At the operator's end of a drain grabber, this fitting joins the air hose to the hand block. A steering spindle ends inside it. Depths are below the block's underside.

- Block: M24 × 1.5 thread from 3.2 to 17 mm above the underside. Below the thread is a seal recess of 25.4 mm with a 21 × 2.5 O-ring.
- Spindle: 16 mm, coming down through the thread. Its foot carries a bronze flange of 18.35 mm, from 42 to 45 mm deep, which needs a bearing bore. The air passes the flange at four flats, 8 mm from the axis. Side load 65 N.
- An 8 mm flexible shaft continues down the hose, and air flows round it.
- Hose: 16 mm inside, 24 mm outside. Its crimped ferrule has a 1.5 mm lip of 17 mm bore, and three teeth 6.75, 11.75 and 16.75 mm behind its front.
- Air 10 bar; pull up to 670 N.
- Tightened with a spanner. Wet hands and drain water. 200 a year.

The fitting is long, hollow and lightly stressed, so it is turned from free-cutting steel and nickel plated against the wet.

The spindle sets its length. An 18.5 mm bore runs from the top to 48 mm below the block. It gives the bronze flange 0.15 mm of running clearance and 3 mm of room below. The barrel round it is 24 mm, the hose's own diameter, with 2.75 mm of wall.

The thread ends in a 21.4 mm relief, which is also the O-ring's seat. There 670 N of pull plus 507 N of air thrust over 91 mm² gives 13 MPa. The spanner loads it more: 40 N m, the most it should be given, pulls with about 40 / (0.2 × 0.024) = 8300 N, another 92 MPa. The 105 MPa in all, even with the twist of tightening, is well under the 375 MPa or so at which cold-drawn bar of this steel yields. A 30 mm flange stops against the block and has two flats, 27 mm apart, for a spanner.

The hose end is 16.8 mm across with a 13 mm bore, so the 8 mm shaft keeps 2.5 mm of air gap all round. Three 2.5 mm wide grooves lie under the ferrule's teeth, and another takes its lip. The wall under the three is the thinnest that carries the load, 1.3 mm: the pull and 201 N of air thrust over 58 mm² give 15 MPa.

The model, in CadQuery:

```python
"""Hose tail. z runs up the spindle's axis from the top of the hand block, so the block's underside is at z = -34."""

from math import radians, tan
import cadquery as cq

LIP_GROOVE_D, HOSE_STOP_D, HOSE_STOP, BARB_D, BARB_L, TAIL_BORE = 17, 18.5, 3.5, 16.8, 24, 13
BARB_GROOVE_D, BARB_GROOVE_W, BARB_GROOVES = 15.6, 2.5, (5.5, 10.5, 15.5)
BLOCK_H = 34
TAIL_THREAD = 24
TAIL_THREAD_L = 14
TAIL_RELIEF_D = 21.4
TAIL_GLAND_L = 3.2
TAIL_FLANGE_D, TAIL_FLATS, TAIL_FLANGE_L, TAIL_BARREL_D, TAIL_BARREL_L = 30, 27, 10, 24, 42
TAIL_ROOM_D, TAIL_ROOM_DRILL, TAIL_ROOM_FLOOR = 18.5, 18, -82


def half(*corners):
    """Half section of a turned piece, from corners (diameter, z); a third number is a chamfer, or a radius if negative."""
    points = [(d / 2, z) for d, z, *_ in corners]
    face = cq.Sketch().polygon([*points, points[0]])
    for d, z, size in (corner for corner in corners if len(corner) == 3):
        face.reset().vertices(cq.selectors.NearestToPointSelector((d / 2, z, 0)))
        if size > 0:
            face.chamfer(size)
        else:
            face.fillet(-size)
    return face.reset()


def point(d):
    """Length of a 118 degree drill point."""
    return d / 2 / tan(radians(59))


def hose_tail(top):
    """Corners of a barbed tail, whose ferrule begins at top."""
    return [(LIP_GROOVE_D, top), (LIP_GROOVE_D, top - 2), (HOSE_STOP_D, top - 2), (HOSE_STOP_D, top - HOSE_STOP), (BARB_D, top - HOSE_STOP),
            (BARB_D, top - BARB_L + 2), (BARB_GROOVE_D - 0.6, top - BARB_L), (TAIL_BORE, top - BARB_L, 0.4)]


def tail_grooves(top):
    return [(BARB_GROOVE_D, top - at, BARB_GROOVE_W) for at in BARB_GROOVES]


TAIL_FERRULE_TOP = -BLOCK_H - TAIL_FLANGE_L - TAIL_BARREL_L
TAIL = [(TAIL_ROOM_D, TAIL_THREAD_L - BLOCK_H, 0.6), (TAIL_THREAD, TAIL_THREAD_L - BLOCK_H, 1.1), (TAIL_THREAD, -BLOCK_H), (TAIL_FLANGE_D, -BLOCK_H, 0.4),
        (TAIL_FLANGE_D, -BLOCK_H - TAIL_FLANGE_L, 0.8), (TAIL_BARREL_D, -BLOCK_H - TAIL_FLANGE_L, -2), (TAIL_BARREL_D, TAIL_FERRULE_TOP, 0.4), *hose_tail(TAIL_FERRULE_TOP),
        (TAIL_BORE, TAIL_ROOM_FLOOR - point(TAIL_ROOM_DRILL - TAIL_BORE)), (TAIL_ROOM_DRILL, TAIL_ROOM_FLOOR), (TAIL_ROOM_D, TAIL_ROOM_FLOOR)]
TAIL_RELIEF = (TAIL_RELIEF_D, TAIL_GLAND_L - BLOCK_H, TAIL_GLAND_L)


tail = cq.Workplane("XZ").placeSketch(half(*TAIL)).revolve(360, (0, 0), (0, 1))

for d, top, width in [TAIL_RELIEF, *tail_grooves(TAIL_FERRULE_TOP)]:
    tail = tail.cut(cq.Workplane("XY", origin=(0, 0, top)).circle(d / 2 + 6).circle(d / 2).extrude(-width))

flats = (
    cq.Workplane("XY", origin=(0, 0, -BLOCK_H))
    .rarray(1, TAIL_FLATS + TAIL_FLANGE_D, 1, 2)
    .rect(TAIL_FLANGE_D, TAIL_FLANGE_D)
    .extrude(-TAIL_FLANGE_L - 1)
)

result = tail.cut(flats)
```
